- Closes the top of a survey drone's fuselage and carries its obstacle sensors. 5,000 a year.
- Datum: 1 mm above the tower's rim, z up, y aft, x = 0 on the centreline.
- Rim corners: x = ±35, ±53, ±56, ±56, ±50 at y = -143, -104, -80, 97, 116. A lip 2 mm inside it rises to z = 2. A 1.5 mm foam strip on the rim must be squeezed to 1 mm.
- Screw posts: (±33, -40) and (±33, 88), tops at z = 8, for 2.9 mm tapping screws.
- Stereo bars, 10 mm high and 5 mm deep, with screws 9 mm inside the lenses. Lenses 9 mm, and a 16 x 8 mm rangefinder midway, all 5.5 mm proud of the bar: front face y = -138, rear y = 110 (lenses 44 apart); sides x = ±50, centred at y = -12 (122 apart); all at z = 10. One looks up at y = -100.
- Circuit board: top at z = 17, screws (±19, -28) and (±19, 56); USB sockets (±13, -48), 7 mm tall.
- Beacon, 14 mm, at y = 32; power key, 11 mm, at y = -8.
- Rain, knocks, -10 °C.

Five sensor bars, a board and a seal all meet in this one piece, so I mould it, in PC, which stays tough in the cold. The shell is 1.8 mm thick and 26 mm high, which leaves room over the USB sockets.

Four bosses reach down to the tower's posts at z = 8. They meet there face to face, so the screws cannot crush the foam past 1 mm. The screw heads sink into wells from above. These wells lie inside the foam ring and catch rain, which would run past a dry screw and through the 3.2 mm hole in the floor into the fuselage. So each screw goes in on a bead of neutral-cure silicone under its head, as the bars do round their windows. I choose the alkoxy kind, which doesn't craze PC. Whoever takes the cover off lays fresh beads under the heads.

The wall lenses end about flush with the shell. Each gets a tapered hood that reaches 1.5 to 2 mm beyond the glass, so a knock lands on plastic. Windows and hoods face four ways, which costs the mould four slides.

Fourteen posts under the roof take 2.2 mm tapping screws from below for bars and board, so no screw pierces the roof for them. The lens holes widen outward by 2° a side. A shallow groove, 0.4 mm deep, outlines a panel on the roof.

CAD program (CadQuery, mm):

```python
"""Top cover. Here z = 382 is the brief's z = 0; x and y are the same."""

import math
import cadquery as cq

X, Y, Z = cq.Vector(1, 0, 0), cq.Vector(0, 1, 0), cq.Vector(0, 0, 1)
SHELL = 1.8
BLEND = 3
COVER_Z = 382
EAVES_Z = 402
TOP_Z = 408
ROOF_PLAN = [(35, -143, 8), (53, -104, 10), (56, -80, 10), (56, 97, 10), (50, 116, 8)]
ROOF_X, ROOF_FRONT, ROOF_REAR = ROOF_PLAN[2][0], ROOF_PLAN[0][1], ROOF_PLAN[-1][1]
LID_Z = TOP_Z - SHELL
COVER_SCREWS = [(side * 33, y) for y in (-40, 88) for side in (1, -1)]
COVER_BOSS_Z = 390
PORTS, BEACON_Y, BUTTON_Y = [(13, -48), (-13, -48)], 32, -8
BEACON_D, BUTTON_D, PORT_SIZE = 14, 11, (13, 7, 3)
ROOF_PANEL = (-42, 42, -82, 100, 8)
SHORT_BASE, LONG_BASE, SENSOR_Z, SIDE_SENSOR_Y, UP_SENSOR_Y = 44, 122, 392, -12, -100
SENSOR_HIGH = 10
SENSOR_DEEP = 5
LENS_D = 9
RANGER_SIZE = (16, 8)
SENSOR_BOSS, SENSOR_SCREW_IN = 4.3, 9
BOARD = 1.6
VISION_BOARD_Z = 397.4
VISION_SCREWS = [(side * 19, y) for y in (-28, 56) for side in (1, -1)]


def slope(angle):
    return math.tan(math.radians(angle))


def point(place, x=0, y=0, z=0):
    return place.toWorldCoords((x, y, z)).toTuple()


FRONT_SENSOR = cq.Plane((0, ROOF_FRONT + 5, SENSOR_Z), X, -Y)
REAR_SENSOR = cq.Plane((0, ROOF_REAR - 6, SENSOR_Z), -X, Y)
SIDE_SENSORS = [cq.Plane((side * (ROOF_X - 6), SIDE_SENSOR_Y, SENSOR_Z), Y * side, X * side) for side in (1, -1)]
UP_SENSOR = cq.Plane((0, UP_SENSOR_Y, LID_Z - SENSOR_BOSS), X, Z)
WALL_SENSORS = [(FRONT_SENSOR, SHORT_BASE), (REAR_SENSOR, SHORT_BASE), *((place, LONG_BASE) for place in SIDE_SENSORS)]


def peg(at, way, d, length, draft=0):
    """A round boss or hole, d across at its start and narrowing by the draft."""
    if draft:
        return cq.Solid.makeCone(d / 2, d / 2 - length * slope(draft), length, cq.Vector(at), way)
    return cq.Solid.makeCylinder(d / 2, length, cq.Vector(at), way)


def level(points, z):
    return [(x, y, z) for x, y in points]


def rim(corners, z=0):
    """The lines and arcs through corners (x, y, radius)."""
    points, turns = [cq.Vector(x, y, z) for x, y, _ in corners], []
    for before, at, after, (*_, radius) in zip(points[-1:] + points[:-1], points, points[1:] + points[:1], corners):
        a, b = (before - at).normalized(), (after - at).normalized()
        half = math.acos(a.dot(b)) / 2
        turns.append((
            at + a * (radius / math.tan(half)),
            at + (a + b).normalized() * (radius / math.sin(half) - radius),
            at + b * (radius / math.tan(half)),
        ))
    edges = []
    for turn, following in zip(turns, turns[1:] + turns[:1]):
        edges += [cq.Edge.makeThreePointArc(*turn), cq.Edge.makeLine(turn[2], following[0])]
    return edges


def oblong(x0, x1, y0, y1, radius):
    return [(x1, y0, radius), (x1, y1, radius), (x0, y1, radius), (x0, y0, radius)]


def centred(wide, high, radius):
    return oblong(-wide / 2, wide / 2, -high / 2, high / 2, radius)


def both_sides(half):
    return half + [(-x, y, radius) for x, y, radius in reversed(half)]


def inset(corners, by):
    """An anticlockwise outline, moved inward."""
    moved = []
    for before, (x, y, radius), after in zip(corners[-1:] + corners[:-1], corners, corners[1:] + corners[:1]):
        a = Z.cross(cq.Vector(x - before[0], y - before[1], 0).normalized())
        b = Z.cross(cq.Vector(after[0] - x, after[1] - y, 0).normalized())
        shift = (a + b) * (by / (1 + a.dot(b)))
        moved.append((x + shift.x, y + shift.y, radius - by))
    return moved


def flank(lower, upper):
    """The flat or conical face between two edges."""
    a, b, c, d = lower.startPoint(), lower.endPoint(), upper.endPoint(), upper.startPoint()
    if lower.geomType() == "LINE":
        return cq.Face.makeFromWires(cq.Wire.makePolygon([a, b, c, d], close=True))
    bottom, top = lower.arcCenter(), upper.arcCenter()
    angle = math.degrees(lower.Length() / lower.radius())
    wedge = cq.Solid.revolve(cq.Wire.makePolygon([bottom, a, d, top], close=True), [], angle, bottom, top)
    return next(face for face in wedge.Faces() if face.geomType() != "PLANE")


def crease(body, z):
    """The edges of a body that lie at one height."""
    return [edge for edge in body.Edges() if all(abs(p.z - z) < 1e-5 for p in (edge.startPoint(), edge.endPoint()))]


def tiers(levels):
    """A ruled loft through outlines at rising heights: (z, corners), or (z, corners, radius) where the crease is blended."""
    rims = [rim(corners, z) for z, corners, *_ in levels]
    flanks = [flank(*pair) for lower, upper in zip(rims, rims[1:]) for pair in zip(lower, upper)]
    bottom, top = (cq.Face.makeFromWires(cq.Wire.assembleEdges(edges)) for edges in (rims[0], rims[-1]))
    body = cq.Solid.makeSolid(cq.Shell.makeShell([bottom, *flanks, top]))
    for z, _, *blend in levels:
        if blend:
            body = body.fillet(blend[0], crease(body, z))
    return body


def sensor_screws(base):
    return [side * (base / 2 - SENSOR_SCREW_IN) for side in (1, -1)]


def cover_body(wall=0):
    roof = both_sides(ROOF_PLAN)
    return tiers([
        (COVER_Z, inset(roof, wall)),
        (EAVES_Z - 0.3 * wall, inset(roof, 0.7 + wall), BLEND - wall),
        (TOP_Z - 1.5 - 0.8 * wall, inset(roof, 3 + 0.7 * wall), BLEND - wall),
        (TOP_Z - wall, inset(roof, 7 + 0.1 * wall)),
    ])


COVER_POSTS = [
    *(point(place, u, SENSOR_HIGH / 2, -SENSOR_DEEP / 2) for place, base in WALL_SENSORS for u in sensor_screws(base)),
    *(point(UP_SENSOR, u) for u in sensor_screws(SHORT_BASE)),
    *level(VISION_SCREWS, VISION_BOARD_Z + BOARD),
]

cover = cq.Workplane(obj=cover_body())

for place, base in WALL_SENSORS:  # a hood round each lens
    d, proud = (17, 6.5) if place is FRONT_SENSOR else (14, 6)
    hood = (
        cq.Workplane("XZ")
        .polyline([(0, 1), (d / 2, 1), (d / 2 - 0.8, proud + 0.5), (d / 2 - 1.3, proud + 1), (0, proud + 1)])
        .close()
        .revolve(360, (0, 0, 0), (0, 1, 0))
        .val()
    )
    for side in (1, -1):
        cover = cover.union(hood.moved(cq.Location(place) * cq.Location((side * base / 2, 0, 0), (0, 0, 1), -90)))

cover = cover.cut(cover_body(SHELL))

for x, y, z in COVER_POSTS:
    cover = cover.union(peg((x, y, z), Z, 4.4, LID_Z - z + 0.3, -1))
    cover = cover.cut(peg((x, y, z), Z, 1.75, min(LID_Z - z + 0.7, 7.5), 0.5))

for x, y in COVER_SCREWS:
    cover = cover.union(peg((x, y, COVER_BOSS_Z), Z, 9.4, LID_Z - COVER_BOSS_Z + 0.3, -1))
    cover = cover.cut(peg((x, y, COVER_BOSS_Z + SHELL), Z, 6.4, TOP_Z - COVER_BOSS_Z, -1))
    cover = cover.cut(peg((x, y, COVER_BOSS_Z), Z, 3.2, SHELL))  # silicone under each screw's head keeps the rain out

ranger = centred(RANGER_SIZE[0] + 0.2, RANGER_SIZE[1] + 0.2, 3)
ranger_window = tiers([(1, ranger), (10, inset(ranger, 9 * slope(-2)))])
for place, base in WALL_SENSORS + [(UP_SENSOR, SHORT_BASE)]:
    for side in (1, -1):
        cover = cover.cut(peg(point(place, side * base / 2, 0, 1), place.zDir, LENS_D + 0.2, 9, -2))
    cover = cover.cut(ranger_window.moved(cq.Location(place)))

panel = oblong(*ROOF_PANEL)  # the seam round the roof's panel
seam = cq.Workplane(obj=tiers([(TOP_Z - 0.4, inset(panel, -0.4)), (TOP_Z, inset(panel, -0.6))])).cut(
    tiers([(TOP_Z - 0.4, inset(panel, 0.4)), (TOP_Z, inset(panel, 0.6))])
)
cover = cover.cut(seam)

# room for a USB-C plug's overmould
port_wide, port_high, port_radius = PORT_SIZE
for x, y in PORTS:
    port = (
        cq.Workplane("XY", origin=(x, y, LID_Z))
        .rect(port_wide, port_high)
        .extrude(SHELL)
        .edges("|Z")
        .fillet(port_radius)
    )
    cover = cover.cut(port)

for y, d in ((BEACON_Y, BEACON_D), (BUTTON_Y, BUTTON_D)):
    cover = cover.cut(peg((0, y, LID_Z), Z, d, SHELL, -2))

result = cover
```
